Gas must leave an injector evenly, within ±5%, across a 200 mm wafer. It flows from a 9.5 mm bore, 240 mm long, into a thin slot that drops only about 11 Pa and cannot even out the flow. This part lies inside the bore and does so. One design serves all five bores; the worst case is 10 slm through one tube.

Along the bore, from mid-length:

- At -136.5 mm is the floor of a 6.35 mm socket, 3.5 mm deep, in a removable flange to which the tube is fixed.
- From -133 to -125 mm is a 9 mm chamber, where vapour or nitrogen arrives at -127.5.
- At +127.5 mm is the floor of a 6.35 mm socket. Ozone arrives there instead.

The tube slides out endwise for cleaning, through a 6.35 mm reamed bore. It meets TEOS vapour and ozone at 60 to 80 °C. Output: 600 a year.

To even the flow, the outlet holes must drop far more pressure than the gas loses or gains along the tube. I drill 50 holes of 0.4 mm, 6.3 mm² in all. At 10 slm the gas leaves them at 27 m/s and drops roughly 10 mbar. In the 4.55 mm bore it moves at 10 m/s, a velocity pressure of 0.7 mbar, so flow differs by about 3% from end to end.

The holes stand in one row, 4.7 mm apart and 230 mm long, which passes the wafer by 15 mm at each end. The row faces away from the slot, so the jets spread round the tube first.

A 3.3 mm hole through both walls, at -127.5 mm, lets in gas from the chamber. Its two openings total 17 mm², about the area of the bore. Ozone enters by the open far end.

The stock is quarter-inch 316L tube, sawn to 263 mm and ground to 6.3 mm to slide in 6.35 mm bores. It stops 1 mm short of the far socket's floor.

CAD program (OpenSCAD, mm):

```openscad
// Metering tube. Its row of holes faces away from the slot and evens the flow; a cross hole lets in the gas from the 9 mm chamber.

$fn = 96;

BLOCK_L = 240;
FEED_T = 13;
SOCKET_H = 3.5;
FEED_ROW = 7.5;
RETURN_SOCKET = 7.5;
METER_HOLES = 50;
METER_PITCH = 4.7;
METER_HOLE = 0.4;
METER_PLAY = 1;
METER_D = 6.3;  // ground from quarter-inch tube to slide in reamed bores; under 1% of the gas slips past each end
METER_FROM = -BLOCK_L / 2 - FEED_T - SOCKET_H;
METER_TO = BLOCK_L / 2 + RETURN_SOCKET - METER_PLAY;
LINE_D = 6.35;
LINE_WALL = 0.9;
FEED_RISER_X = -BLOCK_L / 2 - FEED_ROW;
TEE_HOLE = 3.3;

module tube() {
    difference() {
        translate([METER_FROM, 0, 0])
            rotate([90, 0, 90])
                linear_extrude(METER_TO - METER_FROM)
                    difference() {
                        circle(d = METER_D);
                        circle(r = LINE_D / 2 - LINE_WALL);
                    }

        for (i = [0 : METER_HOLES - 1])
            translate([(i - (METER_HOLES - 1) / 2) * METER_PITCH, 0, 0])
                cylinder(d = METER_HOLE, h = LINE_D, $fn = 24);

        translate([FEED_RISER_X, 0, 0])
            cylinder(d = TEE_HOLE, h = 2 * LINE_D, center = true);
    }
}

tube();
```
